- Top stage of a telescopic hand truck handle, one each side; 100,000 a year.
- Slides in a plastic guide with an opening of 12.4 x 22.4 mm. At full height the guide's mouth is 94 mm above this tube's foot.
- Datum: the foot. A stop plug is held there by a 4 mm pin across the narrow way, at height 8.
- The top grip seats on the upper end, at height 360, and is fastened from the front at height 338.
- Inside run a flat pull rod, 10 mm wide at its widest, and a 7.6 mm spring under the grip.
- A 4 mm pin crosses the tube the narrow way and joins that rod to a release bar outside. It moves from height 291 to 299, and the tube must stop it at both ends.
- Loads per tube: 300 N of pull, and 85 N pushed backward at the grip, 268 mm above the guide.
- Rain; hands touch it.

Backward push sets the section: 85 × 268 = 23 Nm at the guide's mouth. A rectangular tube of 12 x 22 mm with 1 mm walls, its long side front to back, has a modulus of about 320 mm³, so it sees about 70 MPa. Aluminium 6063-T6 takes that, and it extrudes with a 10 x 20 mm bore that clears rod and spring. The outside leaves 0.2 mm a side in the guide, and 3 mm corners slide without scraping.

The moving pin gets a plain 12 mm round hole through both sides, centred at height 295. A 4 mm pin then has exactly 8 mm of travel, and a drill makes the hole where a slot would need milling. It lies about the middle of the tube's depth, where bending stress is least.

The plug's pin bears on two 1 mm walls: 300 / (2 × 4 × 1) = 38 MPa. One 5.2 mm hole in the front wall takes the grip's rivet.

The tube is sawn, drilled in a jig and anodised against wear and rain.

The model, in FreeCAD:

```python
"""Inner tube."""

import FreeCAD as App
import Part
from FreeCAD import Vector

WALL = 2.5
HINGE_Z = 44
COLLAR_Z = HINGE_Z + 82
YOKE_Z = COLLAR_Z + 52
CHANNEL_H = (9, 103)
SPACER_H = 58
INNER = (12, 22, 360)
TUBE_WALL, TUBE_R = 1, 3
FIX_DOWN = 22
FIX_HOLE = 5.2
SECOND_SOCKET = (26, 34, 45, 10)
TOP_SOCKET = (27, 30, 39, 9)
GRIP_GAP = 10
LOWER_HEAD = 4
LOWER_SHANK = 20
UPPER_HEAD = 14
UPPER_PIN_H = 8
PIN_D = 4
SQUEEZE = 8
OUTER_Z = YOKE_Z + CHANNEL_H[0]
MIDDLE_Z = OUTER_Z + SPACER_H + LOWER_HEAD  # foot of the tube round this one, handle down
INNER_Z = MIDDLE_Z + LOWER_SHANK + UPPER_HEAD
INNER_TOP = INNER_Z + INNER[2]
TOP_GRIP_Z = INNER_TOP + WALL - TOP_SOCKET[2]
SECOND_GRIP_Z = TOP_GRIP_Z - GRIP_GAP - SECOND_SOCKET[2]
GRIP_PIN_Z = SECOND_GRIP_Z + SECOND_SOCKET[2] / 2
FRONT = Vector(0, 1, 0)
RIGHT = Vector(1, 0, 0)
ONE_WALL, THROUGH = 4, 38
INNER_HOLES = [(UPPER_PIN_H, PIN_D, RIGHT, THROUGH), (GRIP_PIN_Z + SQUEEZE / 2 - INNER_Z, PIN_D + SQUEEZE, RIGHT, THROUGH),
               (INNER[2] - FIX_DOWN, FIX_HOLE, FRONT, ONE_WALL)]
size = INNER
holes = INNER_HOLES
wall = TUBE_WALL


def rounded_bar(width, depth, length, radius):
    bar = Part.makeBox(width, depth, length, Vector(-width / 2, -depth / 2, 0))
    upright = [e for e in bar.Edges if e.BoundBox.ZLength > length / 2]
    return bar.makeFillet(radius, upright)


width, depth, length = size
bore = rounded_bar(width - 2 * wall, depth - 2 * wall, length, TUBE_R - wall)
tube = rounded_bar(width, depth, length, TUBE_R).cut(bore)
for height, diameter, side, deep in holes:
    start = Vector(side.x * width / 2, side.y * depth / 2, height)
    tube = tube.cut(Part.makeCylinder(diameter / 2, deep, start, side * -1))

result = tube
Part.show(result)
```
